Both ends of a scrubber's handlebar are open and need closing. The bar is a tube with a 25 mm outside and a 17 mm bore. A soft sleeve, 32 mm across, covers it and ends flush with the tube. A clamp-on controller with a 32.4 mm bore is slid over this end, so nothing may be thicker than that. The ends get knocked against door frames and walls, and they mustn't mark paint. Wet, soapy hands pull at them, yet a worn sleeve must be replaceable without tools. With two ends per machine, that makes 1,000 a year.

Soft, waterproof and pushed in by hand: that is a moulded EPDM plug. Its head is 32 mm across, level with the sleeve, so the controller still slides over it. It is 11 mm long with a 5 mm rounded edge to take the knocks.

The shank is 19 mm in a 17 mm bore, so it is squeezed by 1 mm all round and holds by friction. It is 14 mm long, and its last 4 mm narrow to 15 mm to find the hole. Wetted with soapy water, it goes in by hand.

A squeeze of 0.2 mm is too small for wet hands. In rubber with a modulus of 4 MPa it presses on the bore with about 27 N, which holds 5 N at a wet friction of 0.2. Soapy fingers that pinch the head with 50 N from each side pull with 20 N. If shank and bore are each off by 0.25 mm, such a cap can even be loose. With 1 mm the shank presses with about 150 N. It holds about 30 N wet, or 22 N with both errors against it, and a dry hand can still twist it out.

The shank is hollow, with a wall of 4 mm. It gives way as it goes in and springs back, where a solid one would have to be forced. The hollow runs on into the head and leaves 5 mm of rubber at the end. It is open toward the tube, so a plain core pin forms it.

CAD program (CadQuery, mm):

```python
"""Grip cap."""

import cadquery as cq

BAR_D = 25
BAR_WALL = 4
GRIP_D = 32
END_CAP = 11

r = BAR_D / 2 - BAR_WALL
cap = (
    cq.Workplane("XZ")
    .moveTo(0, END_CAP)
    .lineTo(GRIP_D / 2 - 5, END_CAP)
    .tangentArcPoint((GRIP_D / 2, END_CAP - 5), relative=False)
    .lineTo(GRIP_D / 2, 1)
    .tangentArcPoint((GRIP_D / 2 - 1, 0), relative=False)
    .lineTo(r + 1, 0)
    .lineTo(r + 1, -10)
    .lineTo(r - 1, -14)  # the bore squeezes the shank by 1 mm all round
    .lineTo(r - 3, -14)
    .lineTo(r - 3, 6 - 2)
    .tangentArcPoint((r - 3 - 2, 6), relative=False)
    .lineTo(0, 6)
    .close()
    .revolve(360, (0, 0, 0), (0, 1, 0))
)

result = cap
```
